A toy car's front wheel unit is a tray with a lid, and this is the lid. Taking the middle of the tray's floor underside as datum, the tray is 57.4 mm long in x, 60 mm wide and has its rim at z = 10; the car's floor tile rests on the lid at z = 12, with a 44 mm square window, corner radius 3 mm, centred above. The tray's floor is 2 mm thick, and its end at -x has a notch in the middle, 8 mm deep and 15 mm wide, from floor to rim. Two 4 mm axles run across at x = -14, z = 1, in open half-round seats at y = ±2.7 and ±29, with slots 8 mm wide above them, and push up with as much as 47 N at the outer ones. Each end of the tray has two barbs at y = ±13, 3.5 mm wide and 0.6 mm proud, with ledges at z = 2. Sprung clips 18 mm wide pass up through the lid at x = 5, between 19.5 and 22.8 mm either side of centre. Screws of 2.9 x 9.5 mm enter from below at x = -5, y = ±14. Yearly need: 100,000.

The lid has to close four bearings, locate the floor and stay shut in a child's hands. I mould it in ABS as a 2 mm plate with everything else hanging from it or standing on it.

Four caps reach down to the axles and end in half rounds of 4.3 mm. At 47 N on a cap about 1.75 mm thick at its end, the pressure is 47/(4 x 1.75) = 6.7 MPa.

Four loops, 1.4 mm thick with 5.5 mm windows, snap over the barbs and hold the unit together until the screws go in. They bend about 0.45 mm over 9 mm, a strain near 1.2 %. Their windows need a slide at each end of the mould. Two bosses give the screws 7.5 mm of grip, over two and a half diameters.

On top, four hollow lugs, 5.6 mm across and 3 mm high, stand in the corners of the floor's window and take the push and pull of driving. Two slots let the clips through.

The model, in CadQuery:

```python
"""Frame lid. The top of the front frame: four loops snap over the tray's barbs, two screws lock it, and four half-round caps bear on the axles."""

import cadquery as cq

DRAFT = 1
PLAY = 0.3
EDGE = 64
BAR = 10
WINDOW_CORNER = 3
WINDOW = EDGE - 2 * BAR
WHEEL_R = 30
HEAD_H = 1.2
AXLE_D = 4
FRONT_X = -46
SEAM, DECK = 29, 41
HIGH, AXLE_Z = DECK - SEAM, WHEEL_R - SEAM
LUG_D, LUG_H, LUG_AT = 5.6, 3, WINDOW / 2 - WINDOW_CORNER  # lugs in the corners of the floor's windows
SCREW_D, SCREW_L = 2.9, 9.5  # ST2.9 tapping screws
FRAME_L, FRAME_W, FRAME_WALL, LID = 57.4, 60, 2, 2
NOTCH_L, NOTCH_W = 8, 15
LOOP_Y, LOOP_W, LOOP_T, LOOP_BAR, LOOP_WINDOW = 13, 9.5, 1.4, 2, 5.5
BARB_PLAY = 0.2
FRAME_AXLE = FRONT_X + EDGE / 2
HEAD_Y = HEAD_H + 0.15
CAP_W = 8
RIB_Y = HEAD_Y + 0.35 + FRAME_WALL / 2
FRAME_SCREWS = [(-5, y) for y in (-14, 14)]
CLIP_X, CLIP_W, CLIP_T, CLIP_BARB = 5, 18, 2.2, 0.8
CLIP_Y = WINDOW / 2 - 0.1


def frame_plate():
    notch = cq.Workplane("XY").center(-FRAME_L / 2, 0).rect(2 * NOTCH_L, NOTCH_W).extrude(LID)
    return cq.Workplane("XY").rect(FRAME_L, FRAME_W).extrude(LID).cut(notch).edges("|Z").fillet(0.6)


def lugs():
    post = cq.Workplane(obj=cq.Solid.makeCone(LUG_D / 2, LUG_D / 2 - 0.2, LUG_H)).cut(
        cq.Workplane("XY").circle(LUG_D / 2 - 1.3).extrude(LUG_H)
    )
    return (
        cq.Workplane("XY", origin=(0, 0, HIGH))
        .rarray(2 * LUG_AT, 2 * LUG_AT, 2, 2)
        .eachpoint(lambda loc: post.val().moved(loc), True)
    )


def screw_bosses(places, foot, ceiling):
    """Bosses that hang from a ceiling, with pilot holes for the screws."""
    boss = cq.Workplane(obj=cq.Solid.makeCone(SCREW_D + 0.1, SCREW_D + 0.3, ceiling - foot)).cut(
        cq.Workplane(obj=cq.Solid.makeCone(0.4 * SCREW_D + 0.02, 0.4 * SCREW_D - 0.08, SCREW_L))
    )
    return (
        cq.Workplane("XY", origin=(0, 0, foot))
        .pushPoints(places)
        .eachpoint(lambda loc: boss.val().moved(loc), True)
    )


def loop_windows():
    height = HIGH - LID - LOOP_BAR
    return (
        cq.Workplane("YZ")
        .pushPoints([(y, LOOP_BAR - BARB_PLAY + height / 2) for y in (-LOOP_Y, LOOP_Y)])
        .rect(LOOP_WINDOW, height)
        .extrude(FRAME_L / 2 + 2 * LOOP_T, both=True)
        .edges("|X")
        .fillet(0.8)
    )


rim = HIGH - LID
loops = (
    cq.Workplane("XY", origin=(0, 0, HIGH))
    .workplane(invert=True)
    .rarray(FRAME_L + LOOP_T + 0.1, 2 * LOOP_Y, 2, 2)
    .rect(LOOP_T, LOOP_W)
    .extrude(HIGH, taper=DRAFT / 2)
)
bridges = (
    cq.Workplane("XY", origin=(0, 0, rim))
    .rarray(FRAME_L, 2 * LOOP_Y, 2, 2)
    .rect(1, LOOP_W - 0.4)
    .extrude(LID)
)
outer_rib_y = FRAME_W / 2 - FRAME_WALL / 2 - 0.1
ribs = (
    cq.Workplane("XY", origin=(0, 0, rim))
    .workplane(invert=True)
    .pushPoints([(FRAME_AXLE, y) for y in (-outer_rib_y, -RIB_Y, RIB_Y, outer_rib_y)])
    .rect(CAP_W - 0.1, FRAME_WALL - 0.1)
    .extrude(rim - AXLE_Z, taper=DRAFT / 2)
)
axle = (
    cq.Workplane("XZ", origin=(FRAME_AXLE, 0, AXLE_Z))
    .circle((AXLE_D + PLAY) / 2)
    .extrude(FRAME_W / 2, both=True)
)
clip_slot_y = CLIP_Y - (CLIP_T - CLIP_BARB) / 2
clip_slots = (  # slots for the clips
    cq.Workplane("XY", origin=(0, 0, rim))
    .pushPoints([(CLIP_X, -clip_slot_y), (CLIP_X, clip_slot_y)])
    .rect(CLIP_W + 0.4, CLIP_T + CLIP_BARB + 1)
    .extrude(LID)
)

result = (
    frame_plate()
    .translate((0, 0, rim))
    .union(loops)
    .union(bridges)
    .cut(loop_windows())
    .union(ribs)
    .cut(axle)
    .cut(clip_slots)
    .union(lugs())
    .union(screw_bosses(FRAME_SCREWS, FRAME_WALL, rim))
)
```
